- Purpose: cover a ring of eight countersunk M3 screws and a dowel slot at a robot arm's joint seam, and keep dust out.
- Seat: a cylinder Ø80, 8 mm wide.
- One side of the seat: a shoulder Ø86. Other side: a thin metal rim Ø83.5. The cover should end up between these two diameters.
- Once the seam is closed, the arm blocks both ends. The cover therefore waits on the shoulder while the screws are tightened, then moves over them by hand, and back for service, without tools that scratch paint.
- It carries no load.
- Indoor light, skin grease and wiping with mild cleaner.
- 400 a year.

It has to stretch over Ø86 and then hold itself on Ø80, so an elastic ring needs no fastener. EPDM stands light and cleaners, and a plain ring needs only a simple two-part mould.

The free bore is Ø79.2, so on its seat the ring stays stretched by 1 %. That keeps it from turning loose and hardly loads the rubber over the years. Passing the shoulder stretches it by (86 − 79.2) / 79.2 = 8.6 %, which hands can do.

The wall is 2.4 mm. Fitted, the outside comes to about Ø84.8, 0.6 mm under the shoulder and 0.6 mm over the rim. The width is 7.8 mm, which leaves 0.1 mm at each side so the ring lies flat instead of bulging. The outer edges have 0.4 mm chamfers, so a passing sleeve doesn't roll them up.

CAD program (build123d, mm):

```python
"""Wide band."""

from types import SimpleNamespace
from build123d import *

NECK_L = 8
BAND_T = 2
BAND_STRETCH = 0.8  # a band's bore is so much smaller than its neck
WIDE = SimpleNamespace(branch=86, neck=80, spigot=73, way=65)


def contour(outside, inside=()):
    """The closed half section of a turned piece. Corners are (diameter, z) or (diameter, z, chamfer), both lists from the +z end."""
    corners = [*outside, *reversed(inside or [(0, outside[0][1]), (0, outside[-1][1])])]
    points = []
    for k, (d, z, *edge) in enumerate(corners):
        here = Vector(d / 2, z)
        near = [Vector(c[0] / 2, c[1]) for c in (corners[k - 1], corners[(k + 1) % len(corners)])]
        points += [here + (p - here).normalized() * edge[0] for p in near] if edge else [here]
    return [(p.X, p.Y) for p in points]


def section(outside, inside=()):
    with BuildSketch(Plane.XZ) as sketch:
        with BuildLine():
            Polyline(contour(outside, inside), close=True)
        make_face()
    return sketch.sketch


def sleeve(outer, inner, z0, z1, edge=0):
    """Section of a plain ring, with its outer edges broken."""
    edge = (edge,) if edge else ()
    return section([(outer, z1, *edge), (outer, z0, *edge)], [(inner, z1), (inner, z0)])


seam = WIDE

with BuildPart() as part:
    revolve(sleeve(seam.neck + 2 * BAND_T, seam.neck - BAND_STRETCH, -NECK_L + 0.1, -0.1, 0.4), Axis.Z)

result = part.part
```
